Two fork-shaped light sensors report the ends of a 70° stroke. Each needs a bracket on the motor plate; the second sits half a turn round the axis. Measure x and y from that axis and z from the plate's top.

- The sensor's beam is at x = 22.5, y = 0, z = 16.2.
- Its mounting face is the plane y = −3.5, with 3.2 mm holes at x = 36.3, z = 6.7 and 25.7, for M3 screws and nuts.
- The plate has M3 threads at x = 35.7 and 42.9, y = −16.5. It ends at x = 52 and y = −31.
- A fixed housing covers everything inside x = 29 from z = 25 up. The deck is at z = 36.
- The switching angle must be adjustable by at least 3° each way, then stay put.
- The only load is the sensor's 6 g and its lead.
- 600 a year.

The sensor stands upright over a flat plate, so an angle of 1.52 mm 304 sheet does the job: cut by laser and bent once. It needs no finish and no tool of its own.

The upright leg is 15 mm wide and 31 mm high. It starts at x = 31.8, so it passes 2.8 mm outside the housing and stops 5 mm below the deck. The foot reaches 20 mm away from the sensor's face, which puts both screws in the open for a key from above.

The foot's two slots run along y, tangentially to the stroke, with ±1.5 mm of travel. At the beam's radius that is 1.5 / 22.5, or ±3.8°. Two screws side by side keep the bracket from twisting once it is set.

The bend has a 1.6 mm inner radius and ends 3.1 mm above the plate, just below the lower nut. The sensor's holes are drilled after bending, so their height doesn't depend on the bend.

The model, in CadQuery:

```python
"""Sensor bracket. Its origin is on the latch axis; the slots set the angle at which the sensor switches."""

import cadquery as cq

SIDES = (1, -1)
M3_CLEAR = 3.4
DECK_TOP = 84
DECK_T = 5
DECK_Z = DECK_TOP - DECK_T
HOUSING_T = 11
SPACER_L = 25
HOUSING_Z = DECK_Z - HOUSING_T
MOTOR_PLATE_TOP = HOUSING_Z - SPACER_L
HUB_L = 23.5
HUB_FLANGE_T = 7
HUB_Z = MOTOR_PLATE_TOP + 1
FLAG_T = 2.66
FLAG_Z = HUB_Z + HUB_L - HUB_FLANGE_T - FLAG_T
BEAM_R = 22.5
SENSOR_T = 7
SENSOR_HOLE_X = 13.8
SENSOR_HOLE_PITCH = 19
BEAM_Z = FLAG_Z + FLAG_T / 2
BRACKET_W, BRACKET_H, BRACKET_FOOT = 15, 31, 20
BRACKET_X = BEAM_R + SENSOR_HOLE_X + 3
BRACKET_SCREWS = [(BRACKET_X + side * 3.6, -16.5) for side in SIDES]
SENSOR_HOLES = [(BEAM_R + SENSOR_HOLE_X, BEAM_Z - MOTOR_PLATE_TOP + side * SENSOR_HOLE_PITCH / 2) for side in SIDES]
SHEET_T = 1.52
BEND_R = 1.6
M3_CLOSE = 3.2

heel, crook = (-SENSOR_T / 2, 0), (-SENSOR_T / 2 - SHEET_T, SHEET_T)

bracket = (
    cq.Workplane("YZ", origin=(BRACKET_X, 0, 0))
    .polyline([heel, (heel[0], BRACKET_H), (crook[0], BRACKET_H), crook, (heel[0] - BRACKET_FOOT, SHEET_T), (heel[0] - BRACKET_FOOT, 0)])
    .close()
    .extrude(BRACKET_W / 2, both=True)
    .edges(cq.selectors.NearestToPointSelector((BRACKET_X, *crook)))
    .fillet(BEND_R)
    .edges(cq.selectors.NearestToPointSelector((BRACKET_X, *heel)))
    .fillet(BEND_R + SHEET_T)
)

slots = (
    cq.Workplane("XY")
    .pushPoints(BRACKET_SCREWS)
    .slot2D(3 + M3_CLEAR, M3_CLEAR, 90)
    .extrude(SHEET_T)
)
sensor_holes = (
    cq.Workplane("XZ", origin=(0, heel[0], 0))
    .pushPoints(SENSOR_HOLES)
    .circle(M3_CLOSE / 2)
    .extrude(SHEET_T)
)

result = bracket.cut(slots).cut(sensor_holes)
```
